- Carries 50 kg on a covered linear slide; 600 a year.
- Datum: mid-length, centre line, slide's underside z 0.
- Four guide blocks, 42 wide, 69 long, tops z 44, at x ±37.5, y ±55; four M5 threads each, 32 x 32.
- Nut holder, 50 wide, top z 55: M5 threads x ±12, y ±20; cross slots for 5 mm pins at x 0, y ±20. It brings 3.6 kN along x and needs side play when fitted.
- A bearing housing, 44 wide, top z 54, enters underneath from one end.
- Base walls: to z 41, outside y ±78.5.
- Fixed cover: outer sides y ±73.5, lower edges z 54.5, top z 66.5; underside z 64.3 within y ±44, and as low as 55.3 outside y ±52.
- Bumpers, 18 across, hit both ends at y ±35.5, z 53, with 6.6 kN a pair.
- Customers' flat load plates may overhang everywhere.
- A sensor flag goes on side -y.

The load must sit above a cover that the carriage runs beneath. So the section reaches out under the cover's edges, 9 mm thick, and turns up into two wings, 12 mm thick, whose tops at z 70 lift any load plate 3.5 mm over the cover.

This profile is the same along all 155 mm, so it is extruded in 6063-T6. Block seats and holder seat are then milled in one set-up.

- **Middle:** the deck rises to z 62.5, so its ends meet the bumpers' whole face. A 52 mm wide tunnel below takes nut holder and bearing housing.
- **Blocks:** those on side +y lie against a shoulder; the others have 0.3 mm of play, so the rails are not forced.
- **Holder:** 5.5 mm holes leave it side play, and two pressed pins take the thrust.
- **Load:** eight M6 threads, 14 deep, in rows 163 apart, and two 6 mm dowel holes.
- **Flag:** two M3 threads, 20 apart.

The model, in FreeCAD:

```python
"""Carriage."""

import math
import FreeCAD as App
import Part
from FreeCAD import Vector


class Tap:
    def __init__(self, d, depth, drilled, mouth):
        # thread, its depth, depth of the core hole, diameter of the lead-in
        self.d, self.depth, self.drilled, self.mouth = d, depth, drilled, mouth


PIN_LEAD_IN = 0.3


class Ream:
    def __init__(self, d, depth, through=False, lead_in=PIN_LEAD_IN):
        self.d, self.depth, self.through, self.lead_in = d, depth, through, lead_in


class Clear:
    def __init__(self, d, depth, head=0, sunk=0):
        # through hole; counterbore's diameter and depth
        self.d, self.depth, self.head, self.sunk = d, depth, head, sunk


CORE = {3: 2.5, 4: 3.3, 5: 4.2, 6: 5.0, 8: 6.8}
REAM_STOCK, REAM_ROOM = 0.2, 0.5  # the drill before a reamer is so much smaller, and goes so much deeper
PRESS = 0.03
PIN_D = 5
WIDTH, HEIGHT = 175, 70
HALF = WIDTH / 2
RAIL_Y = 55
BLOCK_W = 42
BLOCK_H = 28
BLOCK_HOLES = 32
BLOCK_X = 37.5
SIDE_PLAY = 0.3  # both rails lie against shoulders; under the carriage only the far blocks do, the near ones stand clear
SEAT_Z = 16
CARRIAGE_L = 155
WING_Y, WING_CHAMFER, WING_FOOT, SKIRT_Z = 75.5, 0.5, 3.5, 42
BLOCK_TOP = SEAT_Z + BLOCK_H
TABLE_Z, DECK_Z, DECK_FOOT, DECK_HALF = 53, 62.5, 49.5, 46.5  # the deck's thick edges meet the whole face of the bumpers
TUNNEL_HALF, TUNNEL_Z, TUNNEL_R = 26, 55, 1
LOAD_Y, LOAD_X, LOAD_TAP, LOAD_PIN = 81.5, (51, 69.5), Tap(6, 14, 17, 8.5), Ream(6, 10)  # load face: M6, countersunk; dowels 6 H7
FLAG_PITCH, FLAG_Z, FLAG_TAP = 20, 50, Tap(3, 6, 8, 3.4)
BLOCK_HOLE = Clear(5.5, TABLE_Z - BLOCK_TOP, 10, 5.2)  # ISO 4762 M5 into the blocks
HOLDER_SCREW, DECK_HOLE = (12, 20), Clear(5.5, DECK_Z - TUNNEL_Z, 10.5, 3)  # ISO 7380 M5, with play for the holder to find the screw's line
DECK_PIN = Ream(PIN_D - PRESS, DECK_HOLE.depth, True)  # pressed in flush with the deck


def rows(xs, y):
    """Places on a level face, in a near and a far row."""
    return [(x, y) for x in xs] + [(x, -y) for x in reversed(xs)]


def mirrored(half):
    return half + [(-y, *rest) for y, *rest in reversed(half)]


BLOCK_SCREWS_X = [x + s * BLOCK_HOLES / 2 for x in (-BLOCK_X, BLOCK_X) for s in (-1, 1)]
BLOCK_SCREWS = rows(BLOCK_SCREWS_X, RAIL_Y + BLOCK_HOLES / 2) + rows(BLOCK_SCREWS_X, RAIL_Y - BLOCK_HOLES / 2)
LOAD_TAPS = rows(sorted(s * x for x in LOAD_X for s in (-1, 1)), LOAD_Y)
HOLDER_SCREWS = rows([-HOLDER_SCREW[0], HOLDER_SCREW[0]], HOLDER_SCREW[1])
HOLDER_PINS = rows([0], HOLDER_SCREW[1])
FLAG_TAPS = [(-FLAG_PITCH / 2, FLAG_Z), (FLAG_PITCH / 2, FLAG_Z)]


def top(z):
    return App.Placement(Vector(0, 0, z), App.Rotation())


def under(z):
    return App.Placement(Vector(0, 0, z), App.Rotation(Vector(1, 0, 0), 180))


def front(y):
    return App.Placement(Vector(0, y, 0), App.Rotation(Vector(1, 0, 0), 90))


def outline(corners):
    """A face from corners (y, z, radius)."""
    points = [Vector(0, y, z) for y, z, _ in corners]
    bends = []  # start, middle and end of each corner
    for i, (_, _, radius) in enumerate(corners):
        p = points[i]
        if not radius:
            bends.append((p, p, p))
            continue
        before = (points[i - 1] - p).normalize()
        after = (points[(i + 1) % len(points)] - p).normalize()
        half = before.getAngle(after) / 2
        inward = (before + after).normalize()
        reach = radius / math.tan(half)
        bends.append((p + before * reach, p + inward * (radius / math.sin(half) - radius), p + after * reach))
    edges = []
    for i, (start, middle, end) in enumerate(bends):
        if corners[i][2]:
            edges.append(Part.Arc(start, middle, end).toShape())
        edges.append(Part.LineSegment(end, bends[(i + 1) % len(bends)][0]).toShape())
    return Part.Face(Part.Wire(edges))


def turned(profile):
    """A solid of revolution about z from points (radius, z)."""
    points = [Vector(r, 0, z) for r, z in profile]
    face = Part.Face(Part.makePolygon(points + points[:1]))
    return face.revolve(Vector(0, 0, 0), Vector(0, 0, 1), 360)


def mouth(d, lead_in):
    return [(0, 0), (d / 2 + lead_in, 0), (d / 2, -lead_in)]


def drill_point(d, depth):
    return [(d / 2, -depth), (0, -depth - d / 2 / math.tan(math.radians(59)))]


def room(hole):
    """The profile of a tapped, reamed or clearance hole, from its face at z = 0 downward."""
    r = hole.d / 2
    if isinstance(hole, Tap):
        core = CORE[hole.d]
        return mouth(hole.d, hole.mouth / 2 - r) + [(r, -hole.depth), (core / 2, -hole.depth)] + drill_point(core, hole.drilled)
    if isinstance(hole, Ream):
        if hole.through:
            return mouth(hole.d, hole.lead_in) + [(r, -hole.depth), (0, -hole.depth)]
        core = round(hole.d - REAM_STOCK, 1)
        return mouth(hole.d, hole.lead_in) + [(r, -hole.depth), (core / 2, -hole.depth)] + drill_point(core, hole.depth + REAM_ROOM)
    head = [(hole.head / 2, 0), (hole.head / 2, -hole.sunk), (r, -hole.sunk)] if hole.head else [(r, 0)]
    return [(0, 0), *head, (r, -hole.depth), (0, -hole.depth)]


def from_above(hole, rise):
    """A counterbored hole that is sunk from so much higher up."""
    return Clear(hole.d, hole.depth + rise, hole.head, hole.sunk + rise)


def holes(part, face, places, hole):
    """Cuts a pattern of holes into the part."""
    cutter = turned(room(hole))
    spots = [face * App.Placement(Vector(x, y, 0), App.Rotation()) for x, y in places]
    return part.cut([cutter.transformed(spot.toMatrix()) for spot in spots])


def carriage_section(stock=0):
    """stock: what the extrusion carries on the block seats, in the tunnel and on the wing tops."""
    tunnel = [(TUNNEL_HALF - stock, TUNNEL_Z - stock, TUNNEL_R), (TUNNEL_HALF - stock, BLOCK_TOP - stock, 0)]
    shoulder = RAIL_Y + BLOCK_W / 2 - stock
    skirt = [(shoulder, BLOCK_TOP - stock, 0), (shoulder, SKIRT_Z, 0), (HALF - WING_FOOT, SKIRT_Z, 0.5), (HALF, SKIRT_Z + WING_FOOT, 0.5)]
    wing = [(HALF, HEIGHT + stock, 0), (WING_Y + WING_CHAMFER + stock, HEIGHT + stock, 0), (WING_Y, HEIGHT - WING_CHAMFER, 0), (WING_Y, TABLE_Z, 1)]
    return outline(mirrored(tunnel + skirt + wing + [(DECK_FOOT, TABLE_Z, 1), (DECK_HALF, DECK_Z, 2)]))


carriage = carriage_section().translated(Vector(-CARRIAGE_L / 2, 0, 0)).extrude(Vector(CARRIAGE_L, 0, 0))
carriage = carriage.cut(Part.makeBox(
    CARRIAGE_L, SIDE_PLAY, BLOCK_TOP - SKIRT_Z,
    Vector(-CARRIAGE_L / 2, -RAIL_Y - BLOCK_W / 2 - SIDE_PLAY, SKIRT_Z)))
carriage = holes(carriage, top(HEIGHT), LOAD_TAPS, LOAD_TAP)
carriage = holes(carriage, top(HEIGHT), rows([0], LOAD_Y), LOAD_PIN)
# sunk from the level of the wing tops: the outer rows leave four flutes in each wing
carriage = holes(carriage, top(HEIGHT), BLOCK_SCREWS, from_above(BLOCK_HOLE, HEIGHT - TABLE_Z))
carriage = holes(carriage, top(DECK_Z), HOLDER_SCREWS, DECK_HOLE)
carriage = holes(carriage, under(TUNNEL_Z), HOLDER_PINS, DECK_PIN)
carriage = holes(carriage, front(-HALF), FLAG_TAPS, FLAG_TAP)

result = carriage.removeSplitter()
Part.show(result)
```
